- Moving cover that keeps wafer chips off a bellows; rides on the forked head that carries a vacuum door.
- Datum: the head's flat floor, on the axis; y to the rear.
- Head: 44.5 mm round. Two fingers rise from the floor. The front one is the slice of that circle from y = −14.3 to −7.7 mm; the rear one is 18 mm wide, from y = 5.0 to 11.6 mm. M3 threads at x = ±11, y = −1.4 mm.
- Door axle: crosses between the fingers; keep below 8 mm.
- Fixed sleeve inside: 50.8 mm outside diameter, top edge 4 mm below the floor when open and 44 mm below at full stroke. Never touch it; always overlap it by 2 mm.
- 400 a year; 1e-8 mbar, 120 °C bake; removed for wiping.

At full stroke the fixed sleeve's edge is 44 mm below the floor. The skirt hangs 47.5 mm down and so still overlaps it by 3.5 mm. Its 54 mm bore leaves 1.6 mm all round, so nothing rubs and sheds particles.

I turn skirt and cap in one piece from 304 and polish it, which leaves no joint to trap dirt. The skirt's wall is 1.25 mm. The cap is conical outside, and its flat top stands 5.1 mm above the floor, under the axle.

The fingers pass through two milled windows that follow their outlines with a 0.7 mm gap: small enough to stop most chips, wide enough to drop over the fork. Window corners are rounded to 1.3 mm for the cutter.

Two countersunk M3 screws go through the bridge between the windows. Their heads lie flush, clear of the axle, and they should be vented because they close blind holes.

The model, in FreeCAD:

```python
"""Upper sleeve. z = 0 is the skirt's lower edge; the head's floor lies at z = CAP_UNDER."""

import FreeCAD as App
import Part
from FreeCAD import Vector

HEAD_D = 44.5
FLAT_Y = -14.3
FINGER_T = 6.6
FORK_GAP = 12.7
REAR_W = 18
REAR_Y = FLAT_Y + FINGER_T + FORK_GAP
UPPER_D, UPPER_L, CAP_D, CAP_TOP = 56.5, 44.4, 38, 52.6
UPPER_BORE, CAP_UNDER, CAP_CORNER = 54, 47.5, (4, 3.2)
WINDOW_GAP, WINDOW_R = 0.7, 1.3
CAP_SCREW_X = 11
CAP_SCREW_Y = -1.4
CAP_HOLE, CAP_SINK = 3.4, 6.72  # ISO 10642 M3
CAP_SCREWS = [(-CAP_SCREW_X, CAP_SCREW_Y), (CAP_SCREW_X, CAP_SCREW_Y)]


def turned(*points):
    """Revolves an outline of (diameter, z) points about z."""
    outline = [Vector(d / 2, 0, z) for d, z in points]
    section = Part.Face(Part.makePolygon(outline + outline[:1]))
    return section.revolve(Vector(0, 0, 0), Vector(0, 0, 1), 360)


def finger_block(width, y):
    """A finger's width and thickness with the gap all round, as high as the sleeve."""
    return Part.makeBox(width + 2 * WINDOW_GAP, FINGER_T + 2 * WINDOW_GAP, CAP_TOP,
                        Vector(-width / 2 - WINDOW_GAP, y - WINDOW_GAP, 0))


def windows():
    """The two openings through which the fork's fingers pass the cap."""
    head = Part.makeCylinder(HEAD_D / 2 + WINDOW_GAP, CAP_TOP)
    front = head.common(finger_block(HEAD_D, FLAT_Y)).Solids[0]
    rear = finger_block(REAR_W, REAR_Y)
    openings = []
    for opening in (front, rear):
        corners = [e for e in opening.Edges if e.BoundBox.ZLength > CAP_TOP / 2]
        openings.append(opening.makeFillet(WINDOW_R, corners))
    return openings


across, down = CAP_CORNER
sleeve = turned((UPPER_BORE, 0), (UPPER_D, 0), (UPPER_D, UPPER_L), (CAP_D, CAP_TOP), (0, CAP_TOP),
                (0, CAP_UNDER), (UPPER_BORE - 2 * across, CAP_UNDER), (UPPER_BORE, CAP_UNDER - down))
for opening in windows():
    sleeve = sleeve.cut(opening)

sink_depth = (CAP_SINK - CAP_HOLE) / 2  # 90 degree countersink
for x, y in CAP_SCREWS:
    sleeve = sleeve.cut(Part.makeCylinder(CAP_HOLE / 2, CAP_TOP, Vector(x, y, 0)))
    sleeve = sleeve.cut(Part.makeCone(CAP_HOLE / 2, CAP_SINK / 2, sink_depth,
                                      Vector(x, y, CAP_TOP - sink_depth)))

result = sleeve
Part.show(result)
```
